An ultrasonic unit makes fog from disinfectant in this vessel; 150 a year. Origin: underside, on the robot's axis; y forward.
- Unit: 130 x 88 x 40 mm, 61 with its lifting eye and 65 with its level probe, centred at (0,-17). It must come out to the right, past four pegs 13 mm high at (±62,31) and (±62,-65), whose M6 screws also hold the vessel to the deck. A bonded sealing washer lies under each peg.
- Liquid: about 40 mm over the unit; peroxide-based.
- Lid above: two fog ducts, 26 mm bore, at (±18.5,-97); air inlet 24 x 28 at (-39,47); M4 screws at (±64,8), (±64,-56), (±54,73), (±54,-121).
- Hose fittings, 9.8 mm spigots, rear: inflow x -50, drain x 50, overflow x 0.
- Float switch M12, left wall, y -98, z 75.
- Room: x ±77, y -140 to 100, height 145.

The vessel must be tight, resist peroxide and open on two sides. It is rotomoulded shut in HDPE, which keeps its 4 mm walls true, and then the top and the right side are routed open.

It measures 150 x 216 x 140 mm. The top opening, 114 x 180 mm, spans the ducts and the air inlet and leaves an 18 mm flange for the lid's gasket and closed inserts.

The port on the right is 96 x 73 mm. It gives the 88 mm unit 4 mm on each side, and its sill, 46 mm up, lets the unit be lifted over the pegs and drawn out. The sill lies under the liquid's level, so the port needs a sealed cover with four screws, and the vessel must be drained first.

The overflow sits at z = 84, 40 mm above the unit's top. The drain is low, at z = 18, and the inflow high, at z = 113, above the liquid. The floor has 6.6 mm holes for the pegs' screws, which the washers under the pegs seal.

The model, in build123d:

```python
"""Basin."""

import functools
from build123d import *

DECKS = {"Electronics": (250, 150), "Tank": (345, 150), "Fog": (625, 145)}  # top, half width
TANK_WALL = 4
BASIN, BASIN_Y, BASIN_ROUND, BASIN_FLANGE, BASIN_SCREW = (150, 216, 140), -24, (18, 6), 18, 11
BASIN_Z = DECKS["Fog"][0]
WET_INSERT = (6, 7.5)
PORT = (96, 73, 8)
PORT_Z = 707.5
PORT_SCREWS = (72, 89)
MISTER_Y = -17
MISTER_PEGS = (124, 96)
FLOAT_AT = (-98, 700)
LINE_X = 50
BASIN_PORTS = ((-LINE_X, 738), (LINE_X, 643), (0, 709))  # the overflow keeps 38 mm of liquid over the discs
PORT_D = 10
UP = (Align.CENTER, Align.CENTER, Align.MIN)
CUT = Mode.SUBTRACT
X, Y, Z = Vector(1, 0, 0), Vector(0, 1, 0), Vector(0, 0, 1)
CORNERS = [(1, 1), (-1, 1), (1, -1), (-1, -1)]


def rod(starts, way, d, length, mode=Mode.ADD):
    """A cylinder from each start along way."""
    with Locations(*[Plane(start, z_dir=way) for start in starts]):
        Cylinder(d / 2, length, align=UP, mode=mode)


def bore(starts, way, d, length):
    rod(starts, way, d, length, CUT)


def rounded(plane, width, height, radius, depth, mode=Mode.ADD, at=(0, 0)):
    """A rounded rectangle on the plane, extruded by depth."""
    with BuildSketch(plane) as sketch:
        with Locations(at):
            RectangleRounded(width, height, min(radius, min(width, height) / 2 - 0.01))
    extrude(sketch.sketch, amount=depth, mode=mode)


def figure(corners):
    """A face through corners (u, v) or (u, v, radius)."""
    face = Face(Wire.make_polygon([corner[:2] for corner in corners]))
    for corner in corners:
        if len(corner) > 2:
            face = face.fillet_2d(corner[2], [face.vertices().sort_by_distance((*corner[:2], 0))[0]])
    return face


def prism(plane, face, depth, mode=Mode.ADD):
    extrude(plane * face, amount=depth, dir=plane.z_dir, mode=mode)


def grid(at, pitch, z):
    return [(at[0] + s * pitch[0] / 2, at[1] + t * pitch[1] / 2, z) for s, t in CORNERS]


def at_height(points, z):
    return [(*tuple(point)[:2], z) for point in points]


def oblong(width, height, radius, u=0, v=0):
    radius = min(radius, min(width, height) / 2 - 0.01)
    return figure([(u + s * width / 2, v + t * height / 2, radius) for s, t in ((-1, -1), (1, -1), (1, 1), (-1, 1))])


MISTER_POINTS = grid((0, MISTER_Y), MISTER_PEGS, 0)


@functools.cache
def basin_body(inset=0):
    with BuildPart() as body:
        rounded(Plane.XY.offset(inset), BASIN[0] - 2 * inset, BASIN[1] - 2 * inset, BASIN_ROUND[0] - inset, BASIN[2] - 2 * inset, at=(0, BASIN_Y))
        fillet(body.edges().group_by(Axis.Z)[0] + body.edges().group_by(Axis.Z)[-1], BASIN_ROUND[1] - inset)
    return body.part


def basin_opening(inset=0):
    return oblong(BASIN[0] - 2 * (BASIN_FLANGE + inset), BASIN[1] - 2 * (BASIN_FLANGE + inset), 6 - inset, v=BASIN_Y)


BASIN_REAR = BASIN_Y - BASIN[1] / 2
LID_POINTS = grid((0, BASIN_Y), (BASIN[0] - 2 * BASIN_SCREW, 64), 0) + grid((0, BASIN_Y), (108, BASIN[1] - 2 * BASIN_SCREW), 0)
PORT_PLANE = Plane((BASIN[0] / 2, MISTER_Y, PORT_Z - BASIN_Z), x_dir=Y, z_dir=X)  # on the basin's right wall
PORT_HOLES = grid((0, 0), PORT_SCREWS, 0)
BASIN_HOLES = [*(((x, BASIN_REAR, z - BASIN_Z), Y, PORT_D) for x, z in BASIN_PORTS), ((-BASIN[0] / 2, FLOAT_AT[0], FLOAT_AT[1] - BASIN_Z), X, 12.2),
               *((point, Z, 6.6) for point in MISTER_POINTS), *((point, -Z, WET_INSERT[0]) for point in at_height(LID_POINTS, BASIN[2])),
               *((PORT_PLANE.from_local_coords(point), -X, WET_INSERT[0]) for point in PORT_HOLES)]

with BuildPart() as basin:
    add(basin_body() - basin_body(TANK_WALL))
    prism(Plane.XY.offset(BASIN[2]), basin_opening(), -TANK_WALL - 1, CUT)
    prism(PORT_PLANE, oblong(*PORT), -TANK_WALL - 1, CUT)
    for start, way, d in BASIN_HOLES:
        bore([start], way, d, TANK_WALL + 0.5)

result = basin.part
```
